- Job: closes the front end of a small drone's fuselage and holds its forward sensors.
- Datum: x from the centreline, z up from the opening's lower edge, y forward from the shells' front plane.
- Fuselage outline at y = 0, half of it as (x, z): (33.7, 0), (39.9, 3.5), (39.5, 19), (29, 24), (0, 26), with rounded corners. The top shell is 1.2 mm thick there. It ends at z = 8; below that the outline is the frame's, and the top must still come off the frame with this part on it.
- Sensor bar: 71 x 9 x 1 mm, front face at y = -2.6, z = 13.5, with 1.6 mm holes at x = ±21.3.
- On the bar: two cameras at x = ±32 with 11.6 mm barrels ending at y = 2.4, and a 38 x 14 x 2 mm radar in the middle that must see through this part.
- Bar and sensors weigh about 7 g; landings reach 5 g.
- Room: y from -4.5 to +10. Behind it stands the wall of the frame's gimbal bay, which is at y = -4.75 behind the bar's screws.
- Outdoors, rain. 12,000 a year.

The radar has to see through the part, so it is plastic, with no metal in front of the radar. PC-ABS, injection moulded and drawn off forward, gives a 1.2 mm wall to match the shell. The sides lean 7 degrees, which frees them from the tool.

The outline follows the fuselage's end. The middle bows 7.4 mm forward. At the sides, flat lands 1.8 mm ahead of the joint let the camera barrels through, each in an 11.8 mm hole with a low raised ring, so a barrel has 0.1 mm of play all round. Left open, that gap lets rain into the fuselage, so each barrel gets a bead of neutral-cure silicone round its back edge, where 0.8 mm of it stays behind the wall. The bead is laid just before the bar is screwed on, so that the wall pushes it back and none reaches the lens. A bar that has been taken out needs new beads.

Two 3.5 mm posts at x = ±21.3 reach back to y = -2.6 and seat the bar. Their 1.1 mm pilots take 1.4 mm thread-forming screws. Seven grams at 5 g is only 0.34 N, so small screws do. Their usual heads, 1.16 mm high, reach y = -4.76 behind the bar and touch the frame's wall at -4.75. So the bar gets low-head screws, with heads of 0.8 mm at most, which leaves 0.35 mm.

Four ribs, two under the crown and one along each flank, reach 2.5 mm into the top shell with 0.15 mm of play. They locate the part sideways and upward while its joint is bonded; nothing stops it dropping, so a fixture carries it from below. Glue goes on the top shell's edge only, above z = 8, so that the top still comes off the frame. Below that the part only butts against the frame, and rain can creep in there too: once the glue has set, that edge needs a smear of silicone grease each time the top goes on.

The model, in CadQuery:

```python
"""Nose fascia.

Here forward is -y, the shells' front plane is y = -117 and the opening's lower edge is z = 109.
"""

from math import radians, sin, tan
import cadquery as cq

DRAFT = 0.7
FILLET = 0.6
SEAM = 117
NOSE = -117
SHELL_WALL, CROWN = 1.2, 2
NOSE_UNDER = 109
STEREO_FRONT, STEREO_POST, STEREO_BAR = (32, 122.5, 11.6), 21.3, 2.6


def corner(before, at, after):
    """The unit vectors from a corner to its neighbours, and half the angle between them."""
    u, v = ((cq.Vector(*p[:2]) - cq.Vector(*at[:2])).normalized() for p in (before, after))
    return u, v, u.getAngle(v) / 2


def around(points):
    return zip(points[-1:] + points[:-1], points, points[1:] + points[:1])


def sketch(points, z=0, on="XY"):
    """A closed outline through corners (x, y) or (x, y, radius), at height z over a plane."""
    bends = []
    for before, at, after in around(points):
        u, v, half = corner(before, at, after)
        tip, r = cq.Vector(*at[:2]), at[2] if len(at) > 2 else 0
        bends.append((tip + u * (r / tan(half)), tip + (u + v).normalized() * (r / sin(half) - r), tip + v * (r / tan(half))))
    path = cq.Workplane(on).workplane(offset=z).moveTo(bends[0][0].x, bends[0][0].y)
    for i, (start, middle, end) in enumerate(bends):
        if i:
            path = path.lineTo(start.x, start.y)
        if (end - start).Length > 1e-6:
            path = path.threePointArc((middle.x, middle.y), (end.x, end.y))
    return path.close()


def inset(points, by):
    """The same outline, moved inward all round."""
    turning = sum(a[0] * b[1] - a[1] * b[0] for _, a, b in around(points))
    moved = []
    for before, at, after in around(points):
        u, v, half = corner(before, at, after)
        convex = 1 if v.cross(u).z * turning > 0 else -1
        p = cq.Vector(*at[:2]) + (u + v).normalized() * (convex * by / sin(half))
        moved.append((p.x, p.y, max(at[2] - convex * by, 0.2) if len(at) > 2 and at[2] else 0))
    return moved


def both(half):
    """An outline or a list of places, with its mirror image across x = 0."""
    return list(half) + [(-p[0], *p[1:]) for p in reversed(half) if p[0]]


def between(x0, x1, y0, y1):
    return [(x1, y0), (x1, y1), (x0, y1), (x0, y0)]


def slab(points, z0, z1, draft=0, on="XY"):
    """Extrudes an outline from z0 to z1; it narrows by the draft angle on the way."""
    if not draft:
        return sketch(points, z0, on).extrude(z1 - z0)
    far = inset(points, abs(z1 - z0) * tan(radians(draft)))
    return cq.Workplane(obj=cq.Solid.makeLoft([sketch(points, z0, on).val(), sketch(far, z1, on).val()], True))


def pegs(spots, y0, y1, d, draft=0):
    """Round bosses or holes of diameter d at y0 that narrow toward y1, at places (x, z)."""
    long, way = abs(y1 - y0), cq.Vector(0, 1 if y1 > y0 else -1, 0)
    places = [cq.Vector(x, y0, z) for x, z in spots]
    if draft:
        solids = [cq.Solid.makeCone(d / 2, d / 2 - long * tan(radians(draft)), long, place, way) for place in places]
    else:
        solids = [cq.Solid.makeCylinder(d / 2, long, place, way) for place in places]
    return cq.Workplane(obj=cq.Compound.makeCompound(solids))


AFT = "ZX"


def across(points):
    """Corners (x, z) as corners on the plane AFT."""
    return [(p[1], p[0], *p[2:]) for p in points]


# The frame and the top shell at the nose
flank, seam, band = 32, 40, 112.5
crease, top, edge = 128, 29, 133
shell_section = both([(seam + 0.15, SEAM - 4), (seam - 0.5, crease, 4), (top, edge, 9), (0, edge + CROWN, 200)])

# The fascia's outline across the fuselage
fascia_plan = both([(flank + 1.7, NOSE_UNDER, 2), (seam - 0.1, band, 2), *shell_section[1:4]])


def fascia_body(wall=0.0):
    """The bowed end of the fuselage, with the flat lands that the camera barrels pass through; with a wall, the room inside it."""
    land, bow, half = 1.8, 7.4, 27
    plan = both([
        (50, NOSE + 3),
        (50, NOSE - land + wall),
        (half, NOSE - land + wall, 8),
        (half / 2.4, NOSE - bow + wall, 1.85 * half),
    ])
    body = slab(across(inset(fascia_plan, wall)), NOSE + wall, NOSE - 8.5, 7, AFT)
    return body.intersect(slab(plan, 100, 145))


eye = STEREO_FRONT
eyes, posts = both([eye[:2]]), both([(STEREO_POST, eye[1])])

# The room inside, with a radius all round its front
hollow = (
    fascia_body(1.2)
    .edges(cq.selectors.BoxSelector((-60, NOSE - 10, 100), (60, NOSE, 145), boundingbox=True))
    .edges("not |Z")
    .fillet(FILLET)
)
mid_wall = fascia_body(0.6)

part = (
    fascia_body()
    .union(pegs(eyes, NOSE - 1, NOSE - 2.4, eye[2] + 3.2, 10))
    .cut(hollow)
    .union(pegs(posts, NOSE, NOSE - 6, 3.5, -DRAFT).intersect(mid_wall))
    .union(pegs(posts, NOSE + STEREO_BAR, NOSE, 3.5))
)

# Ribs under the crown and along both flanks reach into the top shell, and locate the fascia for bonding
room = inset(shell_section, SHELL_WALL + 0.15)
ribs = [between(x - 0.5, x + 0.5, room[3][1] - 3.6, 145) for x in (-14, 14)]
ribs += [between(side * (room[1][0] - 1.6), side * 50, 120, 121) for side in (1, -1)]
within = [
    mid_wall.intersect(slab(between(-60, 60, NOSE - 9, NOSE), 100, 145)),
    slab(across(room), NOSE, NOSE + 2.5, 3, AFT),
]
for rib in ribs:
    tongue = slab(across(rib), NOSE + 3, NOSE - 9, -DRAFT, AFT)
    for body in within:
        part = part.union(tongue.intersect(body))

# The bar's screws have heads of 0.8 mm at most, clear of the frame's wall; silicone seals the barrels in their holes
part = part.cut(pegs(posts, NOSE + 3, NOSE - 0.9, 1.1)).cut(pegs(eyes, NOSE - 5, NOSE + 5, eye[2] + 0.2))

result = part
```
